- Job: guides the front ends of four air muscles above the knuckles of a glove and turns their lines down to the fingers.
- Datum: x = 0 at the front edge of the frame's knuckle bar, y = 0 on the frame's midline, z = 0 on the glove, fingers toward −x, thumb toward −y.
- Lines leave at x = −10.5, y = −30, −9, 12 and 33, z = 16.5. The muscles' axes run back to x = 70, y = −22.5, −7.5, 7.5 and 22.5, z = 10.5.
- Each muscle has a nose 5 mm thick and 13.5 mm long that slides 12 mm; behind it the muscle is up to 7.3 mm thick. The line is 0.5 mm.
- Knuckle bar: a lip from x = 0 to 2.5 with its top at z = 8.5, then pads at z = 6.5. Screws of 2.2 mm, heads 4.2 mm, at x = 9.5, y = −28.1, −8.6, 10.9 and 30.4.
- A ledge at z = 4.5, 73 long and 2.5 deep, lies in front of the bar.
- In front of the ledge stands a silicone stub, up to z = 13, with a recess 73.5 long in its back. The recess is upright at x = −2.5 up to z = 8.5, then leans forward to x = −8 at the top.
- Load: 60 N on each line, turned down steeply as a finger bends. A nose at its front stop here passes on the whole pull. 10 a year.

The noses must not leave their barrels over 12 mm, so each barrel is 14.5 mm deep and still holds 2.5 mm of nose at the end of the stroke, loosely, as its mouth is flared. Its bore is 5.5 mm for the 5 mm nose, and its wall 0.8 mm. The line leaves by a 1.2 mm eye with a 1.5 mm radius, so it turns downward without meeting an edge.

Eyes and walls this thin suit resin printing. I print the barrels upright so that they drain.

A wall joins all four barrels and stands on the ledge. It is 2.5 mm thick at its foot, but only 1.6 mm where it leans forward over the silicone stub. The barrels' front ends sink up to 0.5 mm into the top of the stub, which is soft and gives way. Each barrel also has its own keel, 5 mm wide, which straddles the knuckle bar and hooks behind the lip with 0.1 mm of play. The lip takes the forward pull, and the screw only has to stop the keel from tipping.

Round the screw the keel widens to 8.4 mm. The head sinks into a pocket under the muscle, where a driver reaches it from above before the muscles go in.

The model, in CadQuery:

```python
"""Knuckle guide. Four barrels on their keels, joined by a wall that is let into the stub.
A muscle's nose slides in each barrel, and the line leaves by its trumpet mouth."""

import math
import cadquery as cq

PLAY = 0.25  # clearance in the seats of printed, moulded and laser-cut pieces
GUIDE_PITCH, GUIDE_MIDDLE, RING_PITCH = 21, 1.5, 15
FINGERS = {name: (GUIDE_MIDDLE + k * GUIDE_PITCH, k * RING_PITCH) for name, k in (
    ("index", -1.5), ("middle", -0.5), ("ring", 0.5), ("little", 1.5))}
PLATE = 2
PLATE_HALF = 41
STUB_TOP = 13
BAR_WIDTH = 6
BAR_HEIGHT = 6.5
FLOOR = 2.5
FRAME_TOP = PLATE + BAR_HEIGHT
FLOOR_TOP = PLATE + FLOOR
LEAD_IN = 0.5
WRIST_BAR_X = 64
RING_Z = 10.5
WRIST_BAR_BACK = WRIST_BAR_X + BAR_WIDTH
WALL, WALL_HALF, WALL_LEAN, WALL_CREST, WALL_R = 2.5, 36.5, 5.5, 2.5, 5  # the wall behind the silicone stub, which joins the four barrels
KEEL, KEEL_STEP, KEEL_PLAY, KEEL_BOSS_D, KEEL_DROP, KEEL_R, KEEL_TROUGH_D = 5, 2.5, 0.1, 8.4, 3.6, 3, 7.8
PAD_TOP, SCREW_X, KEEL_FLARE = 6.5, 9.5, (10, 5)  # the keel widens between these distances from the screw
SCREW_HEAD_D = 4.2
SCREW_HOLE = 2.6
SCREW_SEAT = 2.1
GUIDE_X, GUIDE_Z, GUIDE_D, GUIDE_BORE, GUIDE_WALL, GUIDE_EYE, EYE_R = -10.5, 16.5, 7.1, 5.5, 2, 1.2, 1.5
GUIDE_DEPTH, BELL, BELL_D, BELL_BORE = 14.5, 1.5, 7.6, 6.2  # deeper than the stroke, so that the nose never leaves it
GUIDE_LENGTH, END_RING = GUIDE_WALL + GUIDE_DEPTH, 3
LINE_EXIT = -81  # the front of the guide


def muscle_place(name):
    """From the back of the wrist bar, with -x through the knuckle guide."""
    guide_y, ring_y = FINGERS[name]
    ring = cq.Vector(WRIST_BAR_BACK, ring_y, RING_Z)
    back = (ring - cq.Vector(GUIDE_X, guide_y, GUIDE_Z)).normalized()
    return cq.Location(cq.Plane(ring, back, back.cross(cq.Vector(0, 0, 1).cross(back))))


def guide_place(name):
    return muscle_place(name) * cq.Location((LINE_EXIT, 0, 0))


def keel_place(name):
    """Under the screw of a barrel's keel, with -x toward the knuckle."""
    guide_y, ring_y = FINGERS[name]
    slant = math.atan2(ring_y - guide_y, WRIST_BAR_BACK - GUIDE_X)
    y = guide_y + (SCREW_X - GUIDE_X) * math.tan(slant)
    return cq.Location((SCREW_X, y, 0), (0, 0, 1), math.degrees(slant))


GUIDES = [guide_place(name) for name in FINGERS]
KEELS = [keel_place(name) for name in FINGERS]
SCREW_PLACES = [place.toTuple()[0] for place in KEELS]


def placed(body, places):
    """A copy of the body at each place."""
    return cq.Workplane(obj=cq.Compound.makeCompound([body.val().moved(place) for place in places]))


WALL_FRONT = [(-WALL_LEAN - WALL_CREST, STUB_TOP), (-WALL, FRAME_TOP)]


def keel_plan():
    """The four keels from above: narrow under the barrel, and wide round the screw."""
    narrow, wide, reach = KEEL / 2, KEEL_BOSS_D / 2, SCREW_X - GUIDE_X
    side = [(0, wide), (-KEEL_FLARE[1], wide), (-KEEL_FLARE[0], narrow), (-reach, narrow)]
    plan = (
        cq.Workplane("XY")
        .polyline(side + [(x, -y) for x, y in side[::-1]])
        .threePointArc((wide, 0), (0, wide))
        .close()
        .extrude(GUIDE_Z)
    )
    return placed(plan, KEELS)


ring, step, reach = GUIDE_LENGTH - END_RING, KEEL_STEP + KEEL_PLAY, 2 * GUIDE_LENGTH
barrel = (
    cq.Workplane("XY")
    .polyline([(0, 0), (0, BELL_D / 2), (END_RING, BELL_D / 2), (END_RING + LEAD_IN, GUIDE_D / 2), (ring - LEAD_IN, GUIDE_D / 2),
               (ring, BELL_D / 2), (GUIDE_LENGTH, BELL_D / 2), (GUIDE_LENGTH, 0)])
    .close()
    .revolve(360, (0, 0, 0), (1, 0, 0))
    .faces("<X").edges().fillet(2 * LEAD_IN)
)
room = (
    cq.Workplane("XY")
    .moveTo(0, GUIDE_EYE / 2 + EYE_R)
    .radiusArc((EYE_R, GUIDE_EYE / 2), -EYE_R)
    .lineTo(GUIDE_WALL, GUIDE_EYE / 2)
    .lineTo(GUIDE_WALL, GUIDE_BORE / 2)
    .lineTo(GUIDE_LENGTH - BELL, GUIDE_BORE / 2)
    .lineTo(GUIDE_LENGTH, BELL_BORE / 2)
    .lineTo(GUIDE_LENGTH + BELL, KEEL_TROUGH_D / 2)
    .lineTo(reach, KEEL_TROUGH_D / 2)
    .lineTo(reach, 0)
    .lineTo(0, 0)
    .close()
    .revolve(360, (0, 0, 0), (1, 0, 0))
)
# a keel's top runs down from its barrel's end in one radius, and leaves no notch
back = (
    cq.Workplane("XZ")
    .moveTo(0, -GUIDE_Z)
    .lineTo(reach, -GUIDE_Z)
    .lineTo(reach, -KEEL_DROP)
    .lineTo(GUIDE_LENGTH + KEEL_R, -KEEL_DROP)
    .radiusArc((GUIDE_LENGTH, KEEL_R - KEEL_DROP), KEEL_R)
    .lineTo(GUIDE_LENGTH, -LEAD_IN)
    .lineTo(ring, -LEAD_IN)
    .lineTo(ring - END_RING, -KEEL_R / 2)
    .lineTo(0, -KEEL_R / 2)
    .close()
    .extrude(KEEL_BOSS_D, both=True)
)
keel_side = (
    cq.Workplane("XZ")
    .polyline([*WALL_FRONT, (0, FRAME_TOP), (0, FRAME_TOP + PLAY), (step, FRAME_TOP + PLAY), (step, PAD_TOP), (reach, PAD_TOP), (reach, GUIDE_Z),
               (GUIDE_X + GUIDE_WALL, GUIDE_Z), (GUIDE_X + GUIDE_WALL, STUB_TOP)])
    .close()
    .extrude(PLATE_HALF, both=True)
)
keels = placed(back, GUIDES).intersect(keel_plan()).intersect(keel_side)

wall_outline = cq.Workplane("XY").box(4 * STUB_TOP, 2 * WALL_HALF, 2 * STUB_TOP).edges("|X").fillet(WALL_R)
guide = (
    cq.Workplane("XZ")
    .polyline([(0, FLOOR_TOP), (0, FRAME_TOP), (-WALL_LEAN, STUB_TOP), *WALL_FRONT, (-WALL, FLOOR_TOP)])
    .close()
    .extrude(WALL_HALF, both=True)
    .intersect(wall_outline)
    .union(keels)
    .union(placed(barrel, GUIDES))
    .cut(placed(room, GUIDES))
)
guide = (
    guide.copyWorkplane(cq.Workplane("XY", origin=(0, 0, PAD_TOP + SCREW_SEAT + GUIDE_Z)))
    .pushPoints(SCREW_PLACES)
    .cboreHole(SCREW_HOLE, SCREW_HEAD_D + 2 * PLAY, GUIDE_Z)
)

result = guide
```
